- Rear half of a toy robot's right arm, split lengthwise; white. 200,000 a year.
- Datum: shoulder axis at the arm's root; u outward, w up.
- The arm turns in a 12.25 mm chest bore, u −4 to −0.5, from 8.5° to 37.5° forward.
- Inside the chest a 3 mm thick, 11.15 mm bore drive ring snaps on. Its two 35° teeth, 60° apart about straight back at mid-swing, must grip the arm but ride out when it is forced.
- A window below the bore, 12 to 18 mm from the axis and from 39° in front of straight down to 15° behind, can stop the arm 1.5° past its swing, against 0.45 N m.
- At (32.4, −48.8), leaning 6°, the hand holds a dome flange (36.4 × 1.3 mm, flats 34.6) from 1.5 mm up its axis and a lamp board (29 × 1 mm, flats 27.4) from 5 mm up. Two leads run to the chest.
- The front half has 5.2 mm bosses at (17, −10.5) and (29.6, −30), 1.5 mm past the joint, for 2.6 mm screws.
- A trim hoop snaps round the shoulder, 39.2 mm across; its recesses front and back, 4.4 mm wide, end at u 8.4.

Split lengthwise, the arm is an open shell that moulds in one straight pull, so I put every joint on the split plane. White ABS with 1.5 mm walls suits it.

At the root stands half of a 12 mm journal, with a flange behind the chest wall and an 11 mm hub. An 11.8 mm bead keeps the drive ring on. Both V notches for its teeth are in this half, 0.53 mm deep at their rounded roots. A 7 mm bore passes the leads.

The forced arm needs a firm stop. A lug under the journal, between 12.5 and 17.5 mm from the axis, enters the chest window: 0.45 N m at 15 mm is 30 N. A rib inside backs it.

In the cuff, two grooves trap the dome's flange and the lamp board when the halves close; flats in them stop both from turning. Sockets take the front half's bosses, and the screw heads sink into wells at the back. A small barb holds the hoop.

The model, in build123d:

```python
"""Right arm rear."""

import functools
import math
from bisect import bisect
from itertools import accumulate
from build123d import *

def sin(degrees):
    return math.sin(math.radians(degrees))


def cos(degrees):
    return math.cos(math.radians(degrees))


def tan(degrees):
    return math.tan(math.radians(degrees))


WALL = 1.6  # body shells
THIN = 1.5  # limbs, trim and gearbox
RIB = 1.2
DRAFT = 1
PIN_DRAFT = 0.6  # ribs, bosses and bores
SEAM_DRAFT = 1.5  # where a skin meets its seam
GAP = 0.1  # between mouldings that lie on each other
FRONT, REAR = -1, 1
LEFT, RIGHT = 1, -1
BIG_PILOT = 2.1
BIG_HOLE = 2.9
BIG_BOSS = 5.2
BIG_WELL = 5.4
SPIGOT = 1.5  # a boss reaches so far past the seam into its socket
SEAT = SPIGOT + WALL  # seam to the screw's head
BOARD_T = 1
ROOT_R = 19.6
HOOP_OUT = (12.2, 0.4)
GUARD = [(HOOP_OUT[0], 20.6, 0), (15, 19.8, 0.2), (17.8, 16.6, 1), (20.3, 10.5, 2), (21.5, 3, 2.5)]  # u, radius, w; as slanted as the hoop
GUARD_PANEL, GUARD_RISE = [(15.6, 1, 1), (30, -1), (35, 23), (24.4, 23)], 0.45
LIMB = [(11, -5.5, 10, 52), (17.5, -11, 9.2, 47), (22.6, -15.9, 9.5, 41), (27, -22.5, 13, 27), (30, -31.5, 16.2, 14), (31.5, -41, 17.4, 7), (31.8, -43.7, 17.5, 6)]  # u, w, radius, lean
ELBOW = (22.4, -15.7, 10.6, 41, 3)  # ring: u, w, radius, lean, width
ARM_BANDS = [(26.2, -21, 30), (28.6, -26.5, 20), (30.4, -33.5, 12)]  # u, w, lean
ARM_BOSS = (30, -33.2, 8.6, 18.4)  # u, w, diameter, face
CUFF_U, CUFF_W, CUFF_LEAN, CUFF_R = 32.4, -48.8, 6, 20.4
DOME_R = 16.8
DOME_FLANGE = (18.2, 1.5, 2.8)
DOME_FLATS = 34.6  # across the flange, to clock it
HAND_BOARD_D, HAND_BOARD_FLATS, HAND_BOARD_H = 29, 27.4, 5
JOURNAL_D = 12
JOURNAL_BORE = 7
JOURNAL_L = 4.3
FLANGE_R = 8.5
FLANGE_T, HUB_D, BEAD_D, BEAD_L = 1.5, 11, 11.8, 1  # inside the chest
LEVER_T = 3
ARM_MEAN = 23
DETENT_AT, DETENT_DEPTH, DETENT_RAMP = 30, 0.6, 35  # degrees each side of the notches' middle, depth before the root is rounded, degrees of flank
STOP_FROM = 12.5
STOP_TO = 17.5
STOP_SPAN = 22
STOP_L = 2.8
ARM_SCREWS = [(17, -10.5), (29.6, -30)]
HOOP_BARB = (8.3, 4, 0.8)  # u, width, height
AXES = {"X": lambda u, v, t: (t, u, v), "Y": lambda u, v, t: (u, t, v), "Z": lambda u, v, t: (u, v, t)}


def oblong(u0, u1, v0, v1, r=0):
    return [(u0, v0, r), (u1, v0, r), (u1, v1, r), (u0, v1, r)]


def spoke(u, v, angle, near, far, wide):
    """A strip that points away from (u, v)."""
    return [(u + r * cos(angle) - s * sin(angle), v + r * sin(angle) + s * cos(angle)) for r, s, _ in oblong(near, far, -wide / 2, wide / 2)]


def outline(corners, grow, place):
    """A closed wire through corners (u, v, radius), offset outward by grow."""
    points = [Vector(c[0], c[1]) for c in corners]
    turn = math.copysign(1, sum(p.cross(q).Z for p, q in zip(points, points[1:] + points[:1])))
    runs = []
    for i, p in enumerate(points):
        a, b = (p - points[i - 1]).normalized(), (points[(i + 1) % len(points)] - p).normalized()
        out_a, out_b, bend = Vector(a.Y, -a.X) * turn, Vector(b.Y, -b.X) * turn, a.cross(b).Z * turn
        tip = p + (out_a + out_b) * (grow / (1 + a.dot(b)))
        if len(corners[i]) > 2 and corners[i][2]:
            r = max(corners[i][2] + grow * math.copysign(1, bend), 0.1)
            leg = r * abs(bend) / (1 + a.dot(b))
            centre = tip - a * leg - out_a * math.copysign(r, bend)
            runs.append([tip - a * leg, centre + (tip - centre).normalized() * r, tip + b * leg])
        else:
            runs.append([tip])
    edges = []
    for run, following in zip(runs, runs[1:] + runs[:1]):
        if len(run) == 3:
            edges.append(Edge.make_three_point_arc(*(place(p.X, p.Y) for p in run)))
        if (following[0] - run[-1]).length > 1e-6:
            edges.append(Edge.make_line(place(run[-1].X, run[-1].Y), place(following[0].X, following[0].Y)))
    return Wire(edges)


def prism(corners, a, b, draft=PIN_DRAFT, grow=0, along="Y"):
    """An outline drawn at a and extruded to b, narrowing by its draft."""
    start = outline(corners, grow, lambda u, v: AXES[along](u, v, a))
    if not draft:
        return Solid.extrude(Face(start), AXES[along](0, 0, b - a))
    return Solid.make_loft([start, outline(corners, grow - abs(b - a) * tan(draft), lambda u, v: AXES[along](u, v, b))], ruled=True)


def peg(u, v, d, a, b, draft=PIN_DRAFT, along="Y"):
    """A round pin or hole of diameter d at a that narrows toward b by its draft."""
    plane = Plane(AXES[along](u, v, a), x_dir=AXES[along](cos(40), sin(40), 0), z_dir=AXES[along](0, 0, b - a))
    if not draft:
        return Solid.make_cylinder(d / 2, abs(b - a), plane)
    return Solid.make_cone(d / 2, d / 2 - abs(b - a) * tan(draft), abs(b - a), plane)


def pilot(u, v, d, a, b, along="Y"):
    """A cored hole with a lead-in at its mouth a."""
    way = math.copysign(1, b - a)
    return peg(u, v, d + 0.04, a, b, 0.5, along).fuse(peg(u, v, d + 1, a - way * 0.1, a + way * 0.7, 45, along))


def turned(profile, plane):
    """An outline (radius, height) revolved about the plane's normal."""
    return Solid.revolve(Face(outline(profile, 0, lambda r, h: plane.from_local_coords((r, 0, h)))), 360, Axis(plane.origin, plane.z_dir))


def facing(x, y, z, way):
    """A plane whose normal lies along y."""
    return Plane((x, y, z), x_dir=(cos(50), 0, sin(50)), z_dir=(0, way, 0))


def eased(rows, count):
    """Rows at even steps, on curves that pass through the given ones and never overshoot them."""
    steps = [math.dist(a[:4], b[:4]) for a, b in zip(rows, rows[1:])]
    rates = [[(v - u) / h for u, v in zip(a, b)] for a, b, h in zip(rows, rows[1:], steps)]
    slopes = [rates[0], *([2 * p * q / (p + q) if p * q > 0 else 0 for p, q in zip(a, b)] for a, b in zip(rates, rates[1:])), rates[-1]]
    out = []
    for i in range(count):
        s, k = i * sum(steps) / (count - 1), 0
        while k < len(steps) - 1 and s > steps[k]:
            s, k = s - steps[k], k + 1
        t, h = s / steps[k], steps[k]
        out.append([(1 + 2 * t) * (1 - t) ** 2 * a + t * (1 - t) ** 2 * h * p + t * t * (3 - 2 * t) * b + t * t * (t - 1) * h * q for a, b, p, q in zip(rows[k], rows[k + 1], slopes[k], slopes[k + 1])])
    return out


def spaced(fine, count):
    """Points at even steps along a fine polyline, and that step."""
    run = [0, *accumulate(math.dist(a, b) for a, b in zip(fine, fine[1:]))]
    spots = [(min(bisect(run, s := run[-1] * k / count), len(run) - 1) - 1, s) for k in range(count + 1)]
    return [tuple(a + (b - a) * (s - run[i]) / (run[i + 1] - run[i]) for a, b in zip(fine[i], fine[i + 1])) for i, s in spots], run[-1] / count


def full(value, n):
    return math.copysign(abs(value) ** (2 / n), value) if abs(value) > 1e-9 else 0


def arch(half, depth, n, place, count=16):
    """The D-shaped section of a half shell: it stands on the seam, leans in from it, and runs 1.5 past it."""
    lean = min(tan(SEAM_DRAFT), 0.3 * half / depth)
    fine = [((half - lean * depth * (rise := full(sin(t / 2), n))) * full(cos(t / 2), n), depth * rise) for t in range(361)]
    points, step = spaced([(half + 1.5 * lean, -1.5), *fine, (-half - 1.5 * lean, -1.5)], count)
    ways = [(Vector(place(-lean, way)) - Vector(place(0, 0))) * step for way in (1, -1)]
    points = [Vector(place(*p)) for p in points]
    return Wire([Edge.make_spline(points, ways, parameters=list(range(count + 1)), scale=False), Edge.make_line(points[-1], points[0])])


def grown(size, grow):
    return size + grow * min(1, size / 6)


def before(solid, plane):
    """What lies on the normal's side of the plane."""
    return solid.split(plane, Keep.TOP)


def seam(way, past=0.0):
    """The seam between front and rear, facing that half."""
    return Plane((0, -way * past, 0), x_dir=(1, 0, 0), z_dir=(0, way, 0))


def seam_away(plane, way):
    """The same plane, turned so that a revolved face's own seam falls in the other half."""
    return Plane(plane.origin, x_dir=(0, -way, 0), z_dir=plane.z_dir)


def reach(solid, start, way):
    """How far from start the solid's last face lies."""
    return max((point - Vector(start)).dot(Vector(way)) for point, _ in solid.find_intersection_points(Axis(start, way)))


SCREW_WAY = [(0, -1), (BIG_BOSS / 2 + 0.5, -1), (BIG_BOSS / 2 + GAP, 0.4), (BIG_BOSS / 2 + GAP, SPIGOT), (BIG_HOLE / 2, SPIGOT), (BIG_HOLE / 2, SEAT), (BIG_WELL / 2, SEAT), (BIG_WELL / 2 + 0.35, 35), (0, 35)]


def layer(body, corners, way, draft=DRAFT, grow=0):
    """The part of a body that lies within an outline, seen along the pull."""
    return body & prism(corners, -way * 2, way * 46, draft, grow)


CUFF = Plane((CUFF_U, 0, CUFF_W), x_dir=(0, 1, 0), z_dir=(-sin(CUFF_LEAN), 0, cos(CUFF_LEAN)))
FLANGE_U = -JOURNAL_L - FLANGE_T
BEAD_U = FLANGE_U - LEVER_T - 2 * GAP
HUB_END = BEAD_U - BEAD_L


@functools.cache
def guard(way, grow=0.0):
    rows = [(u + grow * (k > 0), min(grown(r, grow * 0.8), ROOT_R + grow - 0.3) if grow else r, w) for k, (u, r, w) in enumerate(GUARD)]
    body = Solid.make_loft([arch(r, r, 2, lambda s, d: (u + HOOP_OUT[1] * (s + w), way * d, s + w), 12) for u, r, w in eased(rows, 12)])
    return before(body, seam(way, 1 if grow < 0 else 0))


def arm_root(way, grow=0.0):
    """The drum between the chest and the guard, which carries the hoop."""
    r = ROOT_R + grow
    drum = turned([(0, -1), (r - 1.9, -1), (r - 0.15, 0.8 - grow), (r + 0.1, 25), (0, 25)], seam_away(Plane.YZ, way))
    for plane in (seam(way, 1 if grow else 0), Plane((-grow, 0, 0), z_dir=(1, -way * tan(DRAFT), 0)), Plane((HOOP_OUT[0] + 0.5, 0, 0), z_dir=(-1, 0, HOOP_OUT[1]))):
        drum = before(drum, plane)
    return drum


@functools.cache
def limb(way, grow=0.0):
    rows = [(u, w, r + grow * 1.08, lean) for u, w, r, lean in LIMB]
    body = Solid.make_loft([arch(r, r, 2, lambda s, d: (u + s * cos(lean), way * d, w + s * sin(lean)), 12) for u, w, r, lean in eased(rows, 12)])
    return before(body, seam(way, 1 if grow < 0 else 0))


def detent(angle, high=1.1):
    """A V that points at the shoulder's axis: a notch in the hub for a tooth of the drive ring."""
    root, half = HUB_D / 2 - DETENT_DEPTH, high / tan(DETENT_RAMP)
    return [(r * cos(angle) - s * sin(angle), r * sin(angle) + s * cos(angle), *rest) for r, s, *rest in ((root, 0, 0.3), (root + high, -half), (root + high, half))]


def stop_lug():
    """Meets the ends of a window in the chest when an arm is forced."""
    return [(0, -STOP_FROM), (0, -STOP_TO), (STOP_TO * tan(STOP_SPAN / 2), 0.05 - STOP_TO, STOP_TO - 2), (STOP_TO * sin(STOP_SPAN), -STOP_TO * cos(STOP_SPAN)), ((STOP_FROM + GAP) * tan(STOP_SPAN), -STOP_FROM - GAP)]


def arm_half(way):
    """Front or rear half of the left arm, hanging straight down, with its shoulder guard, journal and cuff."""
    axis = seam_away(Plane.YZ, way)
    board, top = HAND_BOARD_D / 2 + GAP, HAND_BOARD_H + BOARD_T
    with BuildPart() as inside:
        floor = Plane(CUFF.offset(top + RIB + GAP).origin, z_dir=CUFF.z_dir - Vector(0, way * tan(DRAFT), 0))
        add([arm_root(way, -THIN), guard(way, -THIN), before(limb(way, -THIN), floor)])
        if way == FRONT:
            add([peg(u, w, BIG_BOSS, 2, -20, -PIN_DRAFT) for u, w in ARM_SCREWS], mode=Mode.SUBTRACT)
        else:
            add([peg(u, w, BIG_WELL + 2 * RIB + 0.2, -2, 20, -PIN_DRAFT) for u, w in ARM_SCREWS], mode=Mode.SUBTRACT)
            add(prism(spoke(0, -(STOP_FROM + STOP_TO) / 2, 0, 0, 5, THIN), -2, 20, -PIN_DRAFT), mode=Mode.SUBTRACT)  # backs the stop lug
    with BuildPart() as arm:
        add([arm_root(way), guard(way), limb(way)])
        add(layer(guard(way, GUARD_RISE), GUARD_PANEL, way))
        u, w, r, lean, wide = ELBOW
        add(before(turned([(0, -wide / 2), (r - 1.5, -wide / 2), (r, -wide / 3, 0.8), (r, wide / 3, 0.8), (r - 1.8, wide / 2), (0, wide / 2)], Plane((u, 0, w), x_dir=(0, -way, 0), z_dir=(-sin(lean), 0, cos(lean)))), seam(way)))
        add([limb(way, 0.4) & prism(spoke(u, w, lean, -20, 20, 1.5), -way * 2, way * 20, DRAFT) for u, w, lean in ARM_BANDS])
        cuff = [(0, 0.4), (DOME_R, 0.4), (CUFF_R - 0.2, 0.6, 0.8), (CUFF_R, 3, 1), (CUFF_R - 3.4, 7.6), (0, 7.6)]
        add(before(turned(cuff, seam_away(CUFF, way)), seam(way)))
        # Journal, flange, and the hub with the bead that the drive ring (LEVER) snaps over
        between = lambda a, b: prism(oblong(a, b, -ROOT_R, ROOT_R), 0, way * 20)
        spindle = [(JOURNAL_D / 2, 0.5), (JOURNAL_D / 2, -JOURNAL_L - 1), (HUB_D / 2, -JOURNAL_L - 1), (HUB_D / 2, BEAD_U), (BEAD_D / 2, BEAD_U), (BEAD_D / 2, BEAD_U - 0.3), (HUB_D / 2 - 0.5, HUB_END - 0.3)]
        add([turned([(0, 0.5), *spindle, (0, HUB_END - 0.3)], axis) & between(HUB_END, 1), turned([(0, 0), (FLANGE_R, 0), (FLANGE_R, HUB_END), (0, HUB_END)], axis) & between(FLANGE_U, -JOURNAL_L)])
        if way == REAR:
            add([prism(detent(ARM_MEAN + up * DETENT_AT), FLANGE_U, HUB_END - 1, 0, along="X") for up in (1, -1)], mode=Mode.SUBTRACT)
            add(prism(stop_lug(), 0.5, -STOP_L - 1, 0, along="X") & between(-STOP_L, 1))
        else:
            u, w, d, face = ARM_BOSS
            add(turned([(0, -4), (d / 2 + 0.6, -4), (d / 2, 0), (d / 2 - 1.2, 0), (d / 2 - 1.5, -0.6), (0, -0.6)], facing(u, -face, w, FRONT)))
            add([prism(spoke(u, w, angle, -2.2, 2.2, 0.9), 0.8 - face, 0.1 - face, 10) for angle in (20, 110)])
        u, wide, high = HOOP_BARB
        add(prism([(u, way * (ROOT_R - 1)), (u, way * (ROOT_R + high)), (u - 0.6, way * (ROOT_R + high)), (u - 3.6, way * (ROOT_R - 1))], -wide / 2, wide / 2, 0, along="Z"))
        add(inside.part, mode=Mode.SUBTRACT)
        add(peg(0, 0, JOURNAL_BORE, HUB_END - 1, 4, 0, "X"), mode=Mode.SUBTRACT)
        # Grooves in the cuff for the dome's flange and the lamp board
        r, low, high = DOME_FLANGE
        grooves = [(0, -1), (DOME_R + 0.2, -1), (DOME_R + 0.2, low - GAP), (r + GAP, low - 0.05), (r + GAP, high + 0.05), (board - 1.2, high + 0.4), (board - 1.2, top + 2), (0, top + 2)]
        add(before(turned(grooves, seam_away(CUFF, way)), seam(-way, DOME_FLATS / 2 + GAP)), mode=Mode.SUBTRACT)
        seat = turned([(0, HAND_BOARD_H - 0.4), (board, HAND_BOARD_H - 0.05), (board, top + 0.05), (0, top + 0.4)], seam_away(CUFF, way))
        add(before(seat, seam(-way, HAND_BOARD_FLATS / 2 + GAP)), mode=Mode.SUBTRACT)
        if way == FRONT:
            add([peg(u, w, BIG_BOSS, SPIGOT, -0.3, 0) for u, w in ARM_SCREWS])
            add([pilot(u, w, BIG_PILOT, SPIGOT, 2 - reach(limb(way), (u, 0, w), (0, -1, 0))) for u, w in ARM_SCREWS], mode=Mode.SUBTRACT)
        else:
            add([turned(SCREW_WAY, facing(u, 0, w, REAR)) for u, w in ARM_SCREWS], mode=Mode.SUBTRACT)
    return arm.part


@functools.cache
def make_left_arm_rear():
    return arm_half(REAR)


part = make_left_arm_rear()
side = RIGHT

result = part if side == LEFT else part.mirror(Plane.YZ)
```
